A quadcopter's camera tilts in its nose on two 4 mm trunnions, which are laid from above into open slots, 4.2 mm wide at the trunnions and 5.1 mm at the rim. This part closes the slots and stops the camera when it is level. From the middle of the tilt axis: the shell's rim lies 8.4 mm up; the bay's side walls start 10.8 mm to each side, its back wall 8.4 mm behind; screw bosses for 1.4 mm screws end at the rim, 13.2 mm to each side and 4.5 ahead. The camera is 20 mm wide with a flat top 7 mm up. An O-ring of 4 × 1 mm on each trunnion is squeezed into the 0.8 mm between the camera and the side wall, and bears on this part where it closes the slot. A lens above the rim begins 6.6 mm ahead, its lamp socket 3.6 ahead and 1.35 above the rim, and a flat cable 6 mm wide comes up over the back wall. A finger may push the camera against the stop with 5 N, 9 mm ahead of the axis. 200,000 a year.

One flat plate on the rim can do both jobs, held by two screws in the bosses that are already there. It is moulded in ABS, 1.3 mm thick, which just passes under the lamp socket.

- Two legs hang into the slots, 1.1 mm thick and 4 mm wide. Their ends are hollowed to 4.2 mm, so they close round the trunnions without pinching them.
- Two stops hang beside the screws and end 7.05 mm above the axis, 0.05 mm over the level camera. They start 4.5 mm ahead of the axis and end at 6.5. A push of 5 N at 9 mm puts about 5 × 9 / 5.5 = 8 N on them, and the screws next to them take it with little bending of the plate.
- The front edge is 6.5 mm ahead, just behind the lens.
- A notch 7 mm wide at the back lets the flat cable through.

Legs and stops all point down from a flat top, so the mould parts at that face with no side cores.

The part in CadQuery (millimetres):

```python
"""Camera cradle. x is to the right, y ahead, z up; the middle of the tilt axis lies at (0, CAMERA_Y, CAMERA_Z)."""

import math
import cadquery as cq

WALL = 1.0
SHELL_WALL = 1.1
RIB_DRAFT = 0.6
PLAY = 0.1
SMALL_SCREW = 1.4  # tapping screws
CLEAR = {SMALL_SCREW: 1.6}
FRONT_Z = 30.8
FRONT_ARM_LOW = 2.9
RING_D = 4
RING_ROOM = 0.8
SEAM = FRONT_Z + FRONT_ARM_LOW - 2 * PLAY
CAMERA_Y = 66
CAMERA_Z = 25.1
CAMERA_W = 20
CAMERA_R = 7
TRUNNION_D = RING_D
CHEEK_X = CAMERA_W / 2 + RING_ROOM
BAY_BACK = 57.6
CRADLE_SCREW, CRADLE_FRONT, CRADLE_T = (13.2, 70.5), 72.5, 1.3


def lean(height, draft):
    return abs(height) * math.tan(math.radians(draft))


seat = TRUNNION_D / 2 + PLAY
back = BAY_BACK - WALL
lug_d = 2 * (CRADLE_FRONT - CRADLE_SCREW[1])

cradle = (
    cq.Workplane("XY", origin=(0, 0, SEAM))
    .pushPoints([(0, (back + CRADLE_FRONT) / 2)])
    .rect(2 * (CHEEK_X + 2), CRADLE_FRONT - back)
    .extrude(CRADLE_T)
    .pushPoints([(0, CRADLE_SCREW[1])])
    .slot2D(2 * CRADLE_SCREW[0] + lug_d, lug_d)
    .extrude(CRADLE_T)
    .pushPoints([(-CRADLE_SCREW[0], CRADLE_SCREW[1]), CRADLE_SCREW])
    .circle(CLEAR[SMALL_SCREW] / 2)
    .cutBlind(CRADLE_T)
    .pushPoints([(0, back)])
    .rect(7, 2 * 1.8)  # way for the flat cable
    .cutBlind(CRADLE_T)
)

# legs that close the trunnions' seats, and the stops of the level camera, beside the screws
leg_z = CAMERA_Z + 1.4
leg_w = 2 * (seat - PLAY)
spread = 2 * lean(SEAM - leg_z, RIB_DRAFT)
leg = (
    cq.Workplane("XY", origin=(CHEEK_X + SHELL_WALL / 2, CAMERA_Y, leg_z))
    .rect(SHELL_WALL, leg_w)
    .workplane(offset=SEAM - leg_z)
    .rect(SHELL_WALL + spread, leg_w + spread)
    .loft(ruled=True)
)
trunnions = (
    cq.Workplane("YZ", origin=(0, CAMERA_Y, CAMERA_Z))
    .circle(seat)
    .extrude(CHEEK_X + 2, both=True)
)
stop_z = CAMERA_Z + CAMERA_R + PLAY / 2
stop = cq.Workplane("XY", origin=(CAMERA_W / 2 - 1.5, CRADLE_FRONT - 2, stop_z)).box(
    1.5, 2, SEAM - stop_z, centered=False
)

result = (
    cradle.union(leg)
    .union(leg.mirror("YZ"))
    .cut(trunnions)
    .union(stop)
    .union(stop.mirror("YZ"))
)
```
